In a power module, an insulating ceramic plate must be soldered to a metal base, but solder does not wet it. This part gives the ceramic's underside a solderable face.

1. Ceramic: 16 × 62 × 0.38 mm. All positions are from its centre.
2. Its upper face carries 0.3 mm copper conductors, which end 1 mm inside every edge. They are joined to it at about 1,070 °C without filler. This part passes through the same furnace run.
3. The ceramic must come out flat.
4. Two chips at y = ±14.5 mm each send 150 W down through this part, over about 150 mm².
5. The conductors stand at up to 2,500 V AC to this part for one minute. Soft gel covers the ceramic's edge; keep at least 1.6 mm of surface path round it.

The ceramic stays flat if both faces are pulled alike as they cool, so this is the same metal at the same thickness as the conductors above: 0.3 mm copper. It is oxygen-free and left bare for the furnace, where the oxide on its face makes the bond.

The outline is 15 × 61 mm, 0.5 mm inside the ceramic all round. The surface path from a conductor is then 1 + 0.38 + 0.5 = 1.88 mm. The foil covers most of the ceramic, so that heat and solder load spread.

The foil itself costs little temperature: 0.3 / (0.39 × 150) = 0.005 K/W, under 1 K at 150 W. It is a plain blank from strip with 0.5 mm corner radii.

The model, in FreeCAD:

```python
"""Back foil."""

import FreeCAD as App
import Part
from FreeCAD import Vector

CERAMIC_W = 16
CERAMIC_L = 62
FOIL_T = 0.3
GAP = 1
LAND_R = 0.5

width = CERAMIC_W - GAP
length = CERAMIC_L - GAP

blank = Part.makeBox(width, length, FOIL_T, Vector(-width / 2, -length / 2, 0))
corners = [
    e for e in blank.Edges
    if e.BoundBox.ZLength > FOIL_T / 2
]

result = blank.makeFillet(LAND_R, corners)
Part.show(result)
```
